- One of four landing legs of a 2.5 kg camera drone, carrying a foot at its lower end.
- Upper end: a nylon socket 12.4 x 3.3 mm and 22 mm deep. An M3 screw enters through the socket's broad side, 12 mm in from the mouth. There is no room for a nut.
- Lower end: the foot's glued slot, 8.6 x 3.3 mm, whose floor is 190.6 mm from the socket's mouth.
- The leg slopes outward at 26° from vertical, with its broad side facing outward. The ground contact is 74 mm outboard of the socket's mouth.
- Worst load: 73 N upward at that contact, in a landing on one foot. It must spring back straight.
- Outdoors, on wet ground and grit; 400 a year.

The splay makes this a bending problem. At the socket's mouth the moment is 73 x 74 = 5,400 N mm, and it acts across the thin side. A blade 12 mm wide and 3 mm thick has a section modulus of 12 x 3² / 6 = 18 mm³, so the stress would be 300 MPa if the blade stayed straight. That rules out soft aluminium. 7075-T6 yields near 500 MPa, but a 3 mm blade of it has nothing in hand. It bends so far that the foot moves outboard until the lever is about 122 mm, and the stress is then 73 x 122 / 18 = 495 MPa. Sheet at the low end of the grade, near 470 MPa, would stay bent.

So the blade is 3 mm half-hard 301 stainless sheet, which yields at about 760 MPa. Its modulus is 193 GPa against 72 GPa for 7075, so the lever grows only to about 87 mm. The stress is then 73 x 87 / 18 = 353 MPa, and the leg springs back. A 4 mm blade of 7075 would spring back too, but it doesn't enter the 3.3 mm socket and slot.

The steel costs weight. A leg weighs 51 g instead of 18 g, and four of them add 132 g to the drone, about 5%, which shortens its flights. If the landing load rises with the weight, to 77 N, the stress is 77 x 88 / 18 = 376 MPa, still half the yield.

A flat blade can be laser cut from sheet with no bends. It keeps its full 12 mm through the socket, then tapers evenly to 8 mm at the foot, because the moment fades toward the ground. The total length is 212.5 mm, 0.1 mm short of the foot slot's floor.

The M3 thread is tapped straight into the blade, which does away with a nut. It takes a sharp cobalt tap and a slow, steady cut, because 301 hardens where a tap rubs. The end corners are rounded to 1.5 mm. The leg is left bare, because stainless needs no coating on wet ground, and grit can't wear one off.

The model, in FreeCAD:

```python
"""Leg. Flat, along y."""

import math
import FreeCAD as App
import Part
from FreeCAD import Vector

ARM_Z = 226  # arm centres above the floor
POD_BOTTOM = -18
DOME_H = 29
LEG_SPLAY = 26
LEG_T, LEG_TOP_W, LEG_END_W, LEG_SOCKET, LEG_SCREW_S = 3, 12, 8, 22, 12  # half-hard 301 stainless: 7075 this thin would bend to its yield
LOOP_R = 11.5
LOOP_WIRE = 4
LOOP_IN = 8
LOOP_SPREAD = 25
LOOP_CROSS = math.sqrt(LOOP_R**2 - LOOP_IN**2)
FOOT_END = LOOP_CROSS + 1.5


def sin(angle):
    return math.sin(math.radians(angle))


def cos(angle):
    return math.cos(math.radians(angle))


LOOP_LOW = (LOOP_IN * cos(LOOP_SPREAD) * sin(LEG_SPLAY) + LOOP_WIRE / 2
            + LOOP_R * math.hypot(cos(LEG_SPLAY), cos(LOOP_SPREAD) * sin(LEG_SPLAY)))
FOOT_S = (ARM_Z + POD_BOTTOM - DOME_H - LOOP_LOW) / cos(LEG_SPLAY)  # from the socket's mouth to the foot's middle; the round loops under the foot touch the floor
LEG_L = round(FOOT_S + FOOT_END - 0.1, 1)


def leg_outline():
    points = [(-LEG_END_W / 2, -LEG_L), (LEG_END_W / 2, -LEG_L), (LEG_TOP_W / 2, 0), (LEG_TOP_W / 2, LEG_SOCKET),
              (-LEG_TOP_W / 2, LEG_SOCKET), (-LEG_TOP_W / 2, 0)]
    return Part.Face(Part.makePolygon([Vector(x, y, 0) for x, y in points + points[:1]]))


leg = leg_outline().extrude(Vector(0, 0, LEG_T))
ends = [e for e in leg.Edges
        if abs(e.CenterOfMass.z - LEG_T / 2) < 0.01
        and (e.CenterOfMass.y < -LEG_L + 0.01 or e.CenterOfMass.y > LEG_SOCKET - 0.01)]
leg = leg.makeFillet(1.5, ends)
leg = leg.cut(Part.makeCylinder(3 / 2, LEG_T + 2, Vector(0, LEG_SCREW_S, -1)))

result = leg
Part.show(result)
```
